Where a 3.99 mm vacuum shaft steps down to a 3.49 mm shank, 6.2 mm long, the shoulder is too narrow to seat the tool holder clamped below it. The holder's collet has four fingers parted by 1.6 mm slits, with tips 4.8 mm across outside and 3.8 mm inside at the chamfer; this part gives them a square face, and must leave at least 5 mm of shank for the collet. It passes on 14 N of downward thrust in dry air. Neighbouring spindles stand 8 mm away, and 600 are needed yearly.

The shoulder alone would meet the collet only between 3.8 and 3.99 mm, a rim 0.1 mm wide. A plain ring spreads that contact over the whole finger tips.

It is turned and bored from 303 stainless bar and parted off at 0.7 mm, leaving 5.5 mm of shank. The 3.55 mm bore slips over the shank and still leaves the shoulder 2.6 mm² to bear on, so 14 N gives 5.4 MPa. The fingers press on about 3.5 mm², or 4 MPa.

The two contact circles lie close together, so the thin ring hardly bends. The outside is 7 mm, which covers the fingers and their slits and stays inside the pitch. The ring is bonded against the shoulder, so it stays on the shaft when a holder is changed.

The model, in build123d:

```python
"""Stop ring."""

from build123d import *

RING_D, RING_T = 7, 0.7
RING_BORE = 3.55


def half_section(*corners):
    """The half section of a round piece, from its corners as (diameter, z)."""
    with BuildSketch(Plane.XZ) as sketch:
        with BuildLine():
            Polyline(*[(d / 2, z) for d, z in corners], close=True)
        make_face()
    return sketch.sketch


def band(inner, outer, z, width):
    """The half section of a groove or plain ring, from z upward."""
    return half_section((inner, z), (outer, z), (outer, z + width), (inner, z + width))


with BuildPart() as ring:
    revolve(band(RING_BORE, RING_D, 0, RING_T), Axis.Z)

result = ring.part
```
